The gear train in a toy robot's foot needs a cover that also carries the outer ends of its shafts. Take the wheel axle and the foot's middle plane as datum; the open gear case ends 11.35 mm out. The axle's 2 mm end reaches 19 mm out, and so do two fixed 1.5 mm pins, 8.5 mm ahead and 4.5 mm up, and 18 mm ahead and 3.7 mm up. The axle gear, 15.8 mm across, lies wholly in the case. Beyond the rim stand the gears on the nearer pin (15.8 mm across, with a hub to 16.75 mm out) and the farther pin (14.8 mm across, to 16.6 mm), and a motor pinion 27.1 mm ahead and 3 mm up, also to 16.6 mm. Two 2 mm screws pass 13 mm ahead and 16.5 mm up, and 31 mm ahead and 15 mm up. The foot's wall leaves 21 mm, but anything lower than 6.8 mm below the axle hangs in the sole's wheel slot, which ends 13 mm out. Tooth forces stay near 4 N, and grease must stay in. 400,000 a year.

With forces of only a few newtons, the shafts can sit in plain moulded holes, and the lid needs no bushes. ABS is stiff enough and moulds accurately; the part is injection moulded and parted on its rim.

The lid has two levels. A flat flange, 1.2 mm thick, closes the pocket of the axle gear, which doesn't rise above the case. Over the other gears and the motor pinion stands a dome with its inner face 16.9 mm out. That leaves 0.15 mm beyond the tallest hub, and the side walls keep at least 0.4 mm off the teeth. Following the gears' outline keeps the lid small.

Three bosses on the dome make the holes 2.3 mm deep: 1.55 mm wide for the fixed pins and 2.2 mm for the turning axle. The holes are blind, so grease stays in. The bosses end 20.2 mm out, inside the foot's wall. The flange reaches 9.5 mm below the axle, into the sole's slot; it ends 12.55 mm out and clears the slot's end by 0.45 mm.

Two ears take the screws, whose heads rest on the flange's level.

CAD program (CadQuery, mm):

```python
"""Gear lid. Its dome covers the first two stages; its flange closes the axle gear's pocket.

x runs out from the foot's middle plane, -y ahead and z up; the wheel axle lies at y = 27, z = 11.
"""

import math
import cadquery as cq


def polar(centre, radius, angle):
    return centre[0] + radius * math.cos(math.radians(angle)), centre[1] + radius * math.sin(math.radians(angle))


PIN_DRAFT = 0.8
SLIP = 0.1
LEAD_IN = 0.3
SMALL_SCREW_D = 2
ROD_D = 2
WHEEL_D = 22
AXLE = (27, WHEEL_D / 2)
MODULE = 0.5
PINION = 8
FIRST = 28
SECOND = 30
THIRD = 30
SHIFT = 0.4
MESH_PLAY = 0.1
ADDENDUM = (0.9, 1.15)  # pinion, wheel: a contact ratio of 1.25, and of 1.07 with the shafts 0.1 too far apart
MESH_ANGLES = (152, 185, 184)  # from each shaft to the next, from the axle to the motor
SECOND_AT = polar(AXLE, MODULE * (PINION + THIRD) / 2 + MESH_PLAY, MESH_ANGLES[0])
FIRST_AT = polar(SECOND_AT, MODULE * (PINION + SECOND) / 2 + MESH_PLAY, MESH_ANGLES[1])
MOTOR_AT = polar(FIRST_AT, MODULE * (PINION + FIRST) / 2 + MESH_PLAY, MESH_ANGLES[2])
TRAY_RIM = 11.35
LID_X = 16.9
GEAR_PIN = (1.5, 12)
GEAR_ROOM, CASE_WALL = 0.4, 1.2
CASE_SCREWS, CASE_EAR = [(14, 27.5), (-4, 26)], 6.4


def slope(angle):
    return math.tan(math.radians(angle))


def turned(at, profile):
    """A solid of revolution about x, from (h, radius)."""
    plane = cq.Plane(origin=(0, *at), xDir=(1, 0, 0), normal=(0, -math.sin(1), math.cos(1)))
    return cq.Workplane(plane).polyline(profile).close().revolve(360, (0, 0, 0), (1, 0, 0))


def peg(at, d, h0, h1, draft=0):
    """A round of diameter d at h0 that widens toward h1."""
    return turned(at, [(h0, 0), (h0, d / 2), (h1, d / 2 + abs(h1 - h0) * slope(draft)), (h1, 0)])


def bore(at, d, h0, h1):
    """A hole with a lead-in at its mouth h0."""
    return turned(at, [(h0 - LEAD_IN, 0), (h0 - LEAD_IN, d / 2 + LEAD_IN), (h0, d / 2 + LEAD_IN),
                       (h0 + LEAD_IN, d / 2), (h1, d / 2), (h1, 0)])


def tip_radius(teeth):
    return MODULE * (teeth / 2 + (ADDENDUM[0] + SHIFT if teeth == PINION else ADDENDUM[1] - SHIFT))


GEAR_POCKETS = [(AXLE, tip_radius(THIRD)), (SECOND_AT, tip_radius(SECOND)), (FIRST_AT, tip_radius(FIRST)), (MOTOR_AT, 4.2)]


def ear_arm(at, centre, h0, h1):
    """The drafted bar from a screw ear to the lid."""
    du, dv = centre[0] - at[0], centre[1] - at[1]
    length, width = math.hypot(du, dv), 2 * 1.9
    narrowing = 2 * (h1 - h0) * slope(PIN_DRAFT)
    plane = cq.Plane(origin=(h0, at[0] + du / 2, at[1] + dv / 2), xDir=(0, du, dv), normal=(1, 0, 0))
    return (
        cq.Workplane(plane)
        .rect(length, width)
        .workplane(offset=h1 - h0)
        .rect(length - narrowing, width - narrowing)
        .loft(ruled=True)
    )


def gear_pockets(grow, h0, h1, pockets=GEAR_POCKETS):
    return [peg(at, 2 * (r + GEAR_ROOM + grow), h0, h1, PIN_DRAFT) for at, r in pockets]


LID_POCKETS = [(AXLE, 2.2), *GEAR_POCKETS[1:]]

# flange and its two screw ears
lid = gear_pockets(CASE_WALL, TRAY_RIM + CASE_WALL, TRAY_RIM, GEAR_POCKETS[:1])[0]
for at, centre in zip(CASE_SCREWS, ((13.8, 21), (1, 16))):
    lid = lid.union(peg(at, CASE_EAR, TRAY_RIM + CASE_WALL, TRAY_RIM, PIN_DRAFT))
    lid = lid.union(ear_arm(at, centre, TRAY_RIM, TRAY_RIM + CASE_WALL))

# dome and shaft bosses
for dome in gear_pockets(CASE_WALL - 0.1, LID_X + CASE_WALL, TRAY_RIM, LID_POCKETS):
    lid = lid.union(dome)
for at in (AXLE, FIRST_AT, SECOND_AT):
    lid = lid.union(peg(at, 4.4, LID_X + 3.3, LID_X + 1, 5))

# gear room, shaft bores and screw holes
for pocket in gear_pockets(0, LID_X, TRAY_RIM - 1, LID_POCKETS):
    lid = lid.cut(pocket)
lid = lid.cut(bore(AXLE, ROD_D + 0.2, LID_X, LID_X + 2.3))
for at in (FIRST_AT, SECOND_AT):
    lid = lid.cut(bore(at, GEAR_PIN[0] + SLIP / 2, LID_X, LID_X + 2.3))
for at in CASE_SCREWS:
    lid = lid.cut(peg(at, SMALL_SCREW_D + 0.2, 0, 20))

result = lid
```
